Design the front closure of a small direct-drive motor, which also holds the main bearing. Depth counts inward from the motor's front face.

1. The housing offers a 72.03 mm bore, 2.5 mm deep.
2. The bearing is 35 x 47 x 7 mm, with its front face flush at depth 0. It takes 1.35 kN sideways in the worst landing.
3. A second bearing sits deeper in the housing. The pair runs with 60 N of axial preload.
4. The windings begin at depth 4.5, between 53.6 and 66 mm diameter. The magnet rotor, 49.8 mm across, begins at depth 7.5.
5. A plate turns 1 mm in front of the face.

The aircraft flies in light rain; 80 pieces are needed a year.

The front has only 1 mm to spare, so the bearing must sit inside the motor. I make a flat 72 mm disc, 2.5 mm thick, with a boss that reaches back to depth 7. At 52 mm the boss passes inside the windings, and it ends half a millimetre before the rotor.

The bore is 47.03 mm and has no shoulder. The bearing can therefore slide while its adhesive sets under a 60 N weight, and that sets the preload without shims. The boss leaves 2.5 mm of wall round it.

Rim and bore are turned from 6061 in one chucking, because any runout between them would tilt the shaft. The load is mild: 1.35 kN over the 72 x 2.5 mm rim is 7.5 MPa.

CAD program (CadQuery, mm):

```python
"""Drive lid. The end bell. The front bearing is bonded into it under a 60 N weight, which preloads the pair."""

import cadquery as cq

BOND = 0.03  # play of a bonded or piloted round seat
BEARING_6807 = (35, 47, 7)
BELL_D = 72
BELL_T = 2.5
BELL_BOSS_D = 52


def section(*corners):
    """Half the section of a round piece, as (diameter, z) corners."""
    return cq.Workplane("XZ").polyline([(d / 2, z) for d, z in corners]).close()


BELL_OUTSIDE = [(BELL_BOSS_D, BEARING_6807[2]), (BELL_BOSS_D, BELL_T), (BELL_D, BELL_T), (BELL_D, 0)]
BELL_INSIDE = [(BEARING_6807[1] + 1, BEARING_6807[2]), (BEARING_6807[1] + BOND, BEARING_6807[2] - 0.5), (BEARING_6807[1] + BOND, 0)]

bell = section(*BELL_OUTSIDE, *BELL_INSIDE[::-1]).revolve(360, (0, 0, 0), (0, 1, 0))

result = bell
```
